Gear wanted for a camera's pan drive, 150 a year.

It is driven by a stainless pinion with 20 teeth of module 0.5 and 20 degrees, 4.5 wide, at 23 mm centres. The gear sits on a 17 mm shaft but isn't fixed to it: a friction washer, 17 x 26, presses on one face and disc springs of 27.7 outside diameter on the other. Normally the gear carries the shaft round with 0.8 N m at 36 degrees/s. When the camera is knocked, the shaft must slip inside it at 1.1 N m. Washer and springs leave 3.5 mm between them along the shaft. The space is dry and lightly greased.

The centres fix the teeth: 2 × 23 − 10 = 36 pitch diameter, so 72 teeth of module 0.5, a ratio of 3.6.

The load can't exceed the slip torque. That is 1.1 / 0.018 = 61 N at the teeth, and about 61 / (3.5 × 0.5 × 0.43) = 81 MPa at their roots. Brass C360 bears that, runs well against a stainless pinion and cuts quickly. The 3.5 mm width stays inside the pinion's 4.5, so a small shift along the shaft loses no contact.

The bore is 17.03: close enough to keep the mesh true, free enough to turn on the shaft when the clutch slips. There is no key and no hub. Both faces are plain and flat, since washer and springs bear on them; the bore has a 0.3 chamfer at one end.

The blank is turned from bar and the teeth are hobbed.

The model, in CadQuery:

```python
"""Pan gear."""

from math import acos, cos, pi, radians, sin, tan
import cadquery as cq

BACKLASH = 0.08  # of the module, on each gear
FINE_MODULE = 0.5
WHEEL_TEETH = 72
WHEEL_W = 3.5
PAN_SHAFT_D = 17


def flank(module, teeth, backlash):
    """(radius, half angle) up one side of an involute tooth of 20 degrees: root, middle, tip."""
    pitch, involute = module * teeth / 2, lambda a: tan(a) - a
    base, root, tip = pitch * cos(radians(20)), pitch - 1.25 * module, pitch + module
    half = lambda r: (pi * module / 2 - backlash) / (2 * pitch) + involute(radians(20)) - involute(acos(base / r))
    return [(r, half(r)) for r in (root, (root + tip) / 2, tip)]


def gear_outline(module, teeth):
    """One tooth points along +x."""
    side = flank(module, teeth, BACKLASH * module)
    outline = cq.Workplane("XY")
    for k in range(teeth):
        rise, fall = ([(r * cos(2 * pi * k / teeth + s * a), r * sin(2 * pi * k / teeth + s * a)) for r, a in side] for s in (-1, 1))
        outline = outline.lineTo(*rise[0]) if k else outline.moveTo(*rise[0])
        outline = outline.threePointArc(*rise[1:]).lineTo(*fall[2]).threePointArc(fall[1], fall[0])
    return outline.close()


def fine_wheel(bore):
    return (
        gear_outline(FINE_MODULE, WHEEL_TEETH)
        .extrude(WHEEL_W)
        .faces(">Z")
        .workplane(origin=(0, 0, 0))
        .hole(bore)
        .faces("<Z")
        .edges(cq.selectors.NearestToPointSelector((0, 0, 0)))
        .chamfer(0.3)
    )


result = fine_wheel(PAN_SHAFT_D + 0.03)
```
